At the front far corner of a mower deck, the 3 mm steel chamber wall ends 30 mm above the skirts' lower edge, and this part must carry it down and take the scraping there. Measured from the blade's axis, the wall's outer face runs fore and aft 35 mm outboard, starting 358 mm ahead; it then follows a 268 mm radius, and finally runs straight outboard, 163 mm ahead, to 293 mm out, with outside-face bends of 15 and 8 mm radius between. Grass enters from the front as far as 33° outboard of straight ahead, where nothing may hang lower than 15 mm above the skirts' edge, while the rest must reach within 5 mm of that edge, in wet soil and stones, on 200 decks a year.

The part follows the wall's outer face, so it is one strip of 2 mm S235, laser-cut flat, then bent and rolled. Its arc is 268 mm inside, and its bends are 13 and 6 mm inside, so that it nests on the wall's 15 and 8 mm.

It reaches from 41 mm down to 2 mm above the skirts' edge. The upper 11 mm overlaps the wall and gives room for the weld.

Along the front leg, and round the arc to 33° outboard, the lower edge steps up to 18 mm so that standing grass passes under. The laser cuts this step in the blank at no extra cost. The step also makes the strip handed, so it fits only this corner. Its long edges are brushed round before coating, because paint wears through first on a sharp edge.

CAD program (CadQuery, mm):

```python
"""Wear band mirrored.

x = 0 lies 200 mm inboard of the blade's axis, y = 0 on that axis, and z = 0 is the band's lowest edge, 2 mm above the skirts' edge.
The front is -y. The near corner's band is drawn first, then mirrored to the far side, -x.
"""

import math
import cadquery as cq


def polar(r, angle, *z):
    return (r * math.cos(math.radians(angle)), r * math.sin(math.radians(angle)), *z)


DECK_X, DECK_Y = 493, 358  # to the faces that carry the skirts
NOSE_X, END_Y = 235, 163  # half widths of the long and of the end openings
MOTOR_X, CHAMBER_R = 200, 268
NOSE_FILLET, END_FILLET, FLAT = 15, 8, 5
BAND_T, BAND_TOP, BAND_STEP, BAND_LOW, BAND_NOTCH = 2, 41, 18, 2, -57  # notch: degrees about the blade


def bends_of(corners, t):
    """For a strip that lies left of the corners (x, y, inside radius): where each bend starts and ends, its centre and angle."""
    out = []
    for a, b, c in zip(corners, corners[1:], corners[2:]):
        p = cq.Vector(*b[:2])
        u, v = (p - cq.Vector(*a[:2])).normalized(), (cq.Vector(*c[:2]) - p).normalized()
        turn = math.atan2(u.cross(v).z, u.dot(v))
        r = b[2] + t * (turn > 0)
        run = r * math.tan(abs(turn) / 2)
        out.append((p - u * run, p + v * run, p - u * run + cq.Vector(-u.y, u.x) * math.copysign(r, turn), turn))
    return out


def bent_section(corners, t):
    """The section of a bent strip of thickness t."""
    def left(a, b):
        way = (cq.Vector(*b[:2]) - cq.Vector(*a[:2])).normalized()
        return cq.Vector(-way.y, way.x)

    sides = []
    for side in (0, t):
        points = [cq.Vector(*corners[0][:2]) + left(*corners[:2]) * side]
        for start, end, centre, turn in bends_of(corners, t):
            r = (start - centre).Length - math.copysign(side, turn)
            points += [centre + (p - centre).normalized() * r for p in (start, (start + end) * 0.5, end)]
        points.append(cq.Vector(*corners[-1][:2]) + left(*corners[-2:]) * side)
        sides.append([(p.x, p.y) for p in points])

    # out along one side and back along the other
    section = cq.Workplane("XY").moveTo(*sides[1][0])
    for points in (sides[0], sides[1][::-1]):
        section = section.lineTo(*points[0])
        for i in range(1, len(points) - 1, 3):
            section = section.lineTo(*points[i]).threePointArc(points[i + 1], points[i + 2])
        section = section.lineTo(*points[-1])
    return section.close()


def about_blade(r, a, b, t):
    """The corner of an arc of outer radius r about the near blade, from angle a to b."""
    x, y = polar(r / math.cos(math.radians(b - a) / 2), (a + b) / 2)
    return (MOTOR_X + x, y, r - t)


def wall_corners(out, t):
    """A quarter of what lies out from the wall: nose leg, chamber arc and end leg, with a short flat between the bends."""
    r, r1, r2 = CHAMBER_R + out, NOSE_FILLET - out, END_FILLET - out
    lean1, lean2 = (math.degrees(math.atan2(FLAT, CHAMBER_R + f)) for f in (NOSE_FILLET, END_FILLET))
    a = -math.degrees(math.acos((NOSE_X + NOSE_FILLET - MOTOR_X) / math.hypot(CHAMBER_R + NOSE_FILLET, FLAT))) + lean1
    b = -math.degrees(math.asin((END_Y + END_FILLET) / math.hypot(CHAMBER_R + END_FILLET, FLAT))) - lean2
    x, y = NOSE_X + out, -END_Y - out
    (ca, sa), (cb, sb) = polar(1, a), polar(1, b)
    return [
        (x, -DECK_Y),
        (x, (r - (x - MOTOR_X) * ca) / sa, r1),
        about_blade(r, a, b, t),
        (MOTOR_X + (r - y * sb) / cb, y, r2),
        (DECK_X, y),
    ]


BAND = wall_corners(BAND_T, BAND_T)


def make_wear_band():
    notch_plane = cq.Plane(origin=(MOTOR_X, 0, 0), xDir=polar(1, BAND_NOTCH, 0), normal=polar(1, BAND_NOTCH + 90, 0))
    notch = (
        cq.Workplane(notch_plane)
        .center(CHAMBER_R, 0)
        .rect(2 * DECK_Y, 2 * (BAND_STEP - BAND_LOW))
        .extrude(-DECK_Y)
    )
    return bent_section(BAND, BAND_T).extrude(BAND_TOP - BAND_LOW).cut(notch)  # raised where the grass comes in


result = make_wear_band().mirror("YZ")
```
